This is the front half of a walking robot's torso cover; it guards cables and electronics from knocks and dust and bears no other load than its share of the light neck cover. With x forward from the seam to the rear half and heights from the hip axes, it runs from 124 to 632 mm, and the rear half's edge is 224 mm wide at the waist and 304 at the shoulders. It is held on two walls whose outer faces are at y = ±106, with M3 threads at x = 10, heights 215, 260 and 305. It must clear computers that reach x = 78; shoulder drives on the axis x = 0, height 540, with screw heads 73 mm across up to y = ±151 and arms that turn beyond ±154; hip drives 101 mm across at (14, ±128), up to height 146; and lifting eyes with 20 mm collars at (0, ±126). Speakers sit at x = 4, height 395. The neck cover's foot, a ring 99 mm across inside and 104 outside, stands on the flat top of both halves, round (-35, 0). Fifty a year.

A cover half a metre tall, at 50 a year, doesn't justify a mould, so it is printed in PA12 powder and painted.

The wall is 2.5 mm on the upright faces; on the slopes it runs from 2.1 mm, just above the chest's bulge, to 3.5 mm by the neck, all thick enough to print. Flat facets that meet in soft creases stiffen it without ribs, and the front bulges to x = 121, well clear of the computers.

Three screws on each side pull it against the walls through 10 mm bosses, with the heads sunk into the flank. Its edge stops 0.2 mm short of the seam plane, its half of a 0.4 mm gap.

At the shoulders the skin is at y = ±152, 2 mm inside the turning arm. The drive's screw heads would touch it there, so a 78 mm opening clears them. Cut-outs of 104 mm in the skirt leave 1.5 mm round the hip drives, and 22 mm holes pass the lifting eyes. An 88 mm hole round the neck takes 9 mm out of the top's rear edge and leaves a rim for the neck cover's foot. Five slots on each side, 3 mm wide, let the speakers be heard.

The model, in CadQuery:

```python
"""Front shell."""

import cadquery as cq

HIP_SPAN = 256
HIP_YAW_X = 14
SHOULDER_Z = 540
RIGHT, LEFT = 1, -1
SIDES = {RIGHT: "right", LEFT: "left"}
CLEAR = {2.5: 2.9, 3: 3.4, 4: 4.5, 5: 5.5, 6: 6.6}  # ISO 273 medium
WALL, SEAM = 2.5, 0.4  # printed covers

MEDIUM_OUTSIDE = 101
PLATE = 8
PELVIS_TOP = 98
TORSO = [(124, -96, 85, -72, 56, 112, 93, 40, 124), (350, -110, 85, -72, 56, 112, 118, 40, 345), (430, -110, 85, -72, 56, 112, 120, 40, 404),
         (484, -110, 100, -62, 52, 152, 121, 44, 412), (555, -106, 100, -56, 49, 152, 86, 48, 520), (596, -98, 90, -50, 46, 152, 52, 50, 596), (632, -86, 24, -62, -10, 52, 16, 24, 632)]
TORSO_CREASE, TORSO_SEAM_X, SHOULDER_OPENING = 7, 0, 78
FLOOR_Z = 148
TOP_DECK_Z = 580
WALL_Y = 98
SHELL_SCREWS = [(10, z) for z in (215, 260, 305)]
SPEAKER_AT = (4, 395)
EYE_BOLT_Y = 126
NECK_AT = (-35, 0)


def inset(corners, by):
    """The corners of an anticlockwise polygon whose sides have moved inward."""
    moved = []
    for before, corner, after in zip(corners[-1:] + corners, corners, corners[1:] + corners[:1]):
        a, b = (cq.Vector(q[1] - p[1], p[0] - q[0]).normalized() for p, q in ((before, corner), (corner, after)))
        point = cq.Vector(*corner) - (a + b) * (by / (1 + a.dot(b)))
        moved.append((point.x, point.y))
    return moved


def torso_corners(row, by=0):
    _, back, back_y, flank_rear, flank_front, flank_y, front, front_y, _ = row
    right = [(back, -back_y), (flank_rear, -flank_y), (flank_front, -flank_y), (front, -front_y)]
    return inset(right + [(x, -y) for x, y in reversed(right)], by)


def torso_skin(wall):
    lift = {0: -1, 2: 0.4, 3: 0.4, 5: -0.7, 6: -1}  # the inside's creases shift, so that the wall varies less on the slopes; the first shift opens the bottom, the last leaves the top closed
    hoops = []
    for k, row in enumerate(TORSO):
        corners = [cq.Vector(x, y, (row[-1] if i in (3, 4) else row[0]) + wall * lift.get(k, 0)) for i, (x, y) in enumerate(torso_corners(row, wall))]
        ends = [[corner + (other - corner).normalized() * (TORSO_CREASE / 2) for other in (corners[i - 1], corners[(i + 1) % 8])] for i, corner in enumerate(corners)]
        edges = []
        for i, corner in enumerate(corners):
            edges.append(cq.Edge.makeBezier([ends[i][0], corner, ends[i][1]]))
            edges.append(cq.Edge.makeLine(ends[i][1], ends[(i + 1) % 8][0]))
        hoops.append(cq.Wire.assembleEdges(edges))
    return cq.Workplane(obj=cq.Solid.makeLoft(hoops, True))


flank = TORSO[0][5]

front_half = cq.Workplane("XY").box(200, 400, 700, centered=(False, True, False)).translate((TORSO_SEAM_X + SEAM / 2, 0, 0))
shell = torso_skin(0).cut(torso_skin(WALL)).intersect(front_half)

shoulders = cq.Workplane("XZ", origin=(0, 200, SHOULDER_Z)).circle(SHOULDER_OPENING / 2).extrude(400)
neck = cq.Workplane("XY", origin=(*NECK_AT, TOP_DECK_Z)).circle(88 / 2).extrude(700 - TOP_DECK_Z)
# the skirt clears the yaw drives
hips = (
    cq.Workplane("XY", origin=(0, 0, PELVIS_TOP))
    .pushPoints([(HIP_YAW_X, side * HIP_SPAN / 2) for side in SIDES])
    .circle((MEDIUM_OUTSIDE + 3) / 2)
    .extrude(FLOOR_Z - PELVIS_TOP)
)
eye_bolts = (
    cq.Workplane("XY", origin=(0, 0, TOP_DECK_Z))
    .pushPoints([(TORSO_SEAM_X, side * EYE_BOLT_Y) for side in SIDES])
    .circle(22 / 2)
    .extrude(700 - TOP_DECK_Z)
)
shell = shell.cut(shoulders).cut(neck).cut(hips).cut(eye_bolts)

for side in SIDES:
    bosses = (
        cq.Workplane("XZ", origin=(0, side * (WALL_Y + PLATE), 0))
        .pushPoints(SHELL_SCREWS)
        .circle(10 / 2)
        .extrude(-side * (flank - 1 - WALL_Y - PLATE))
    )
    screw_heads = (
        cq.Workplane("XZ", origin=(0, side * flank, 0))
        .pushPoints(SHELL_SCREWS)
        .circle(6.5 / 2)
        .extrude(side * 2)
    )
    shell = shell.union(bosses).cut(screw_heads)

screws = cq.Workplane("XZ", origin=(0, flank, 0)).pushPoints(SHELL_SCREWS).circle(CLEAR[3] / 2).extrude(2 * flank)

# the speaker's grille
slot_start, slot_end = 3, SPEAKER_AT[0] + 15
grille = (
    cq.Workplane("XZ", origin=((slot_start + slot_end) / 2, flank + 1, SPEAKER_AT[1]))
    .rarray(1, 6, 1, 5)
    .rect(slot_end - slot_start, 3)
    .extrude(2 * (flank + 1))
    .edges("|Y")
    .fillet(1)
)

result = shell.cut(screws).cut(grille)
```
